- Gives the threads for one row of screws that hold a removable cover on a boat's deck.
- It is fixed to the flat underside of a 4 mm aluminium deck, with no access from below while the cover is screwed on.
- Four M6 stainless screws, 120 mm apart in a straight line, reach 13 mm below the deck's underside. Each is tightened to about 6 kN.
- Water stands round the screw heads. None may pass down the threads into the hull.
- On one side a bulkhead's face is 31 mm from the screw line. On the other, a second row of screws runs 48 mm away and needs the same part. Between the two rows the deck bends down by 10° over a crest.
- Salt water; the covers come off for service many times.
- 80 a year.

Loose nuts are ruled out, because nobody can reach under the deck, and a through thread would leak. So the threads are blind holes in a solid bar.

A 20 mm square bar of 6061-T6 is sawn to 400 mm, which leaves 20 mm beyond each end screw. It is welded all round under the deck, then drilled and tapped M6 through the deck's own holes, so the two cannot miss each other.

The holes are 14.5 mm deep and are finished with a bottoming tap, because only 1.5 mm is left for the tap's lead. The screw reaches 13 mm, so it never bottoms, and 5.5 mm of solid bar remains below, or 4 mm under the drill's point. Over 13 mm of thread, 6 kN gives about 6,000 / (π × 5 × 13) = 29 MPa of shear, which leaves room for metal softened by the weld and for repeated use.

Salt water that crept past a head would stay in the blind hole and corrode the bar round the stainless screw until it seized. So each screw is bedded in marine polyurethane sealant, under its head and on its thread, afresh each time the cover goes back.

At 20 mm wide, the bar stays 21 mm off the bulkhead and, at the deck, 28 mm off its neighbour. The crest tips the two bars toward each other, so their lower edges are about 24.5 mm apart, still enough for the weld.

The model, in CadQuery:

```python
"""Cross bar."""

import cadquery as cq

CROSS_PITCH, BAR_W, BAR_T, BAR_END, BAR_TAPPED = 120, 20, 20, 20, 14.5
CROSS_SCREWS = 4

half = (CROSS_SCREWS - 1) * CROSS_PITCH / 2 + BAR_END

result = (
    cq.Workplane("XY")
    .rect(2 * half, BAR_W)
    .extrude(-BAR_T)
    .faces(">Z")
    .workplane(origin=(0, 0, 0))
    .rarray(CROSS_PITCH, 1, CROSS_SCREWS, 1)
    .hole(6, BAR_TAPPED)
)
```
